Needed: a lid for the terminal box on top of a motor, 2,500 a year.

The box rim is 97 mm square, with M4 tapped holes on an 87 mm square. A rubber gasket, 97.5 mm square, lies on it. Take the gasket's upper face as datum. The terminal studs end 10.5 mm below it, and the supply wires need room to bend over them. Above the datum, 40 mm is free. On one side of the box, a pad for the cable entries stands 1.5 mm out past the rim; it is 68 mm wide, centred, and its top is 6.5 mm below the datum.

The motor is hosed from all sides (IP55), so water shouldn't strike the gasket's edge directly or stand on the lid. The lid must press evenly on the gasket between its screws, come off only with a tool, and survive being stepped on.

Pressing evenly between screws 87 mm apart takes stiffness, so the lid is a domed die casting in A380, not a flat sheet. A 4.5 mm rim lies on the gasket. From it a bevelled crown rises to 13.5 mm, with a 3 mm roof. The dome stiffens the lid, sheds water from its sides and adds 10.5 mm inside, so the wires have 21 mm above the studs.

The lid is 104 mm square. Its skirt hangs 4 mm below the datum along the sides and 8 mm at the corners, past the gasket's edge, so a jet doesn't hit the rubber directly. It clears the box by about 0.6 mm a side. At 8 mm all round it would hit the pad for the cable entries; at 4 mm it ends 2.5 mm above it.

The crown is scalloped round the four 4.8 mm screw holes, so heads and washers sit flat on the rim with room for a driver. The outer sides lean 3° to leave the die.

The part in FreeCAD (millimetres):

```python
"""Box lid."""

import FreeCAD as App
import Part
from FreeCAD import Vector
import math

BOX_W = 97
BOX_WALL = 3
LID_W, LID_SCREWS, LID_RIM, LID_H, LID_TOP_W, LID_SKIRT = 104, 87, 4.5, 13.5, 84, 4
UP = Vector(0, 0, 1)


def corners(width, length):
    return [(x * width / 2, y * length / 2) for x in (-1, 1) for y in (-1, 1)]


def drafted(width, radius, length, angle):
    """Extrudes a rounded square with its sides leaning in."""
    inset = abs(length) * math.tan(math.radians(angle))
    return Part.makeLoft(
        [rounded(width, radius, 0), rounded(width - 2 * inset, radius - inset, length)], True, True)


def square(width, z):
    w = width / 2
    return Part.makePolygon(
        [Vector(x, y, z) for x, y in ((w, w), (-w, w), (-w, -w), (w, -w), (w, w))])


def rounded(width, radius, z):
    c = width / 2 - radius
    centres = [(c, c), (-c, c), (-c, -c), (c, -c)]
    arcs = [Part.makeCircle(radius, Vector(x, y, z), UP, 90 * i, 90 * i + 90)
            for i, (x, y) in enumerate(centres)]
    edges = []
    for arc, following in zip(arcs, arcs[1:] + arcs[:1]):
        edges += [arc, Part.makeLine(arc.Vertexes[-1].Point, following.Vertexes[0].Point)]
    return Part.Wire(edges)


def lid_crown(width, top_width, height, scallop):
    """A bevelled block, scalloped round the four screws."""
    block = Part.makeLoft([square(width, 0), square(top_width, height)], True, True)
    post = drafted(14 + 2 * scallop, scallop, height, -3)
    places = corners(LID_SCREWS + 14, LID_SCREWS + 14)
    return block.cut([post.translated(Vector(x, y, 0)) for x, y in places])


def lid_hollow():
    crown = lid_crown(BOX_W - 2 * BOX_WALL, LID_TOP_W - 2, LID_H - BOX_WALL, 8)
    mouth = drafted(BOX_W + 1.2, 6, -2 * LID_SKIRT - 1, -3)
    return mouth.fuse(crown).removeSplitter()


crown = lid_crown(LID_W - 3, LID_TOP_W, LID_H - LID_RIM, 5.5)
hollow = lid_hollow()

points = [(-39, -2 * LID_SKIRT), (39, -2 * LID_SKIRT), (37, -LID_SKIRT), (-37, -LID_SKIRT)]
profile = Part.makePolygon([Vector(x, -LID_W, z) for x, z in points + points[:1]])
notch = Part.Face(profile).extrude(Vector(0, 2 * LID_W, 0))
notch = notch.makeFillet(2, [e for e in notch.Edges
                             if e.Length > 2 * LID_W - 1 and e.CenterOfMass.z > -LID_SKIRT - 0.1])

lid = drafted(LID_W, 8, LID_SKIRT + LID_RIM, 3)
lid = lid.fuse(drafted(LID_W, 8, -LID_SKIRT, 3))  # the skirt drops at the corners
lid = lid.removeSplitter().translated(Vector(0, 0, -LID_SKIRT))
lid = lid.cut([notch, notch.rotated(Vector(0, 0, 0), UP, 90)])
lid = lid.fuse(crown.translated(Vector(0, 0, LID_RIM))).removeSplitter()
lid = lid.cut(hollow)
lid = lid.cut([Part.makeCylinder(4.8 / 2, LID_RIM, Vector(x, y, 0))
               for x, y in corners(LID_SCREWS, LID_SCREWS)])

result = lid.removeSplitter()
Part.show(result)
```
